Inside the oven's door, a tension spring returns the handle. One end needs a fixed post to pull on; 2,000 a year.

The post stands in a steel plate 10 mm thick, in a 6 mm hole square to the plate. The spring's centreline runs parallel to the plate, 19.8 mm beyond its rear face. The spring is of 0.9 mm wire, pulls with 5 to 15 N, and ends in a hook round the post. As the handle turns through 60°, the hook swivels on the post. It must not creep along or slip off, because the door is closed up afterwards and can't be opened without taking it apart.

Insulation limits the post to 25.8 mm beyond the plate's rear face. The place is warm and dry.

The load is small: 15 N at 19.8 mm bends the post to about 15 MPa where it leaves the plate. What matters is that neither hook nor post comes loose.

A groove 2 mm wide and 1 mm deep holds the hook. The 0.9 mm wire sinks below the surface and still has room to swivel. The groove's centre is 29.8 mm from the pressed-in end, which puts it on the spring's line, and the post ends 2.2 mm past the groove.

The first 9 mm are knurled and 6.05 mm in diameter, for a press fit in the plate. Beyond the seat the post is 5.9 mm. A chamfer at the pressed-in end helps it into the hole. It is 33 mm long and turned from stainless steel 420, which resists wear by the hook.

The model, in FreeCAD:

```python
"""Spring post. Its pressed-in end is at z = 0, the plate's rear face at z = 10.
SPRING_Z is measured from the outer face of the door's sheet, which is STEEL thick and lies on the plate's front."""

import FreeCAD as App
import Part
from FreeCAD import Vector

STEEL = 1.2
PLATE = 10
TIGHT = 0.05
PLAY = 0.1
SPRING_Z = -31
POST_D = 6
POST_L = 33
GROOVE_W = 2
GROOVE_DEEP = 1


def turned(*corners):
    """A body of revolution about z, from its (radius, z) corners."""
    points = [Vector(r, 0, z) for r, z in corners]
    face = Part.Face(Part.makePolygon(points + points[:1]))
    return face.revolve(Vector(0, 0, 0), Vector(0, 0, 1), 360)


def chamfered(d, start, end, c=0.5):
    return [(d / 2 - c, start), (d / 2, start + c), (d / 2, end - c), (d / 2 - c, end)]


def seated(d, start, seat, end, *grooves):
    """A pin that is tight as far as its seat goes and slim beyond, where a groove may take a spring's hook."""
    slim = (d - PLAY) / 2
    notches = [(slim - GROOVE_DEEP * deep, z + s * GROOVE_W / 2) for z in grooves for deep, s in ((0, -1), (1, -1), (1, 1), (0, 1))]
    return [*chamfered(d + TIGHT, start, end)[:2], ((d + TIGHT) / 2, seat - 1), (slim, seat), *notches, *chamfered(d - PLAY, start, end)[2:]]


SPRING_POST = seated(POST_D, 0, PLATE, POST_L, -SPRING_Z - STEEL)
profile = SPRING_POST

result = turned((0, profile[0][1]), *profile, (0, profile[-1][1]))
Part.show(result)
```
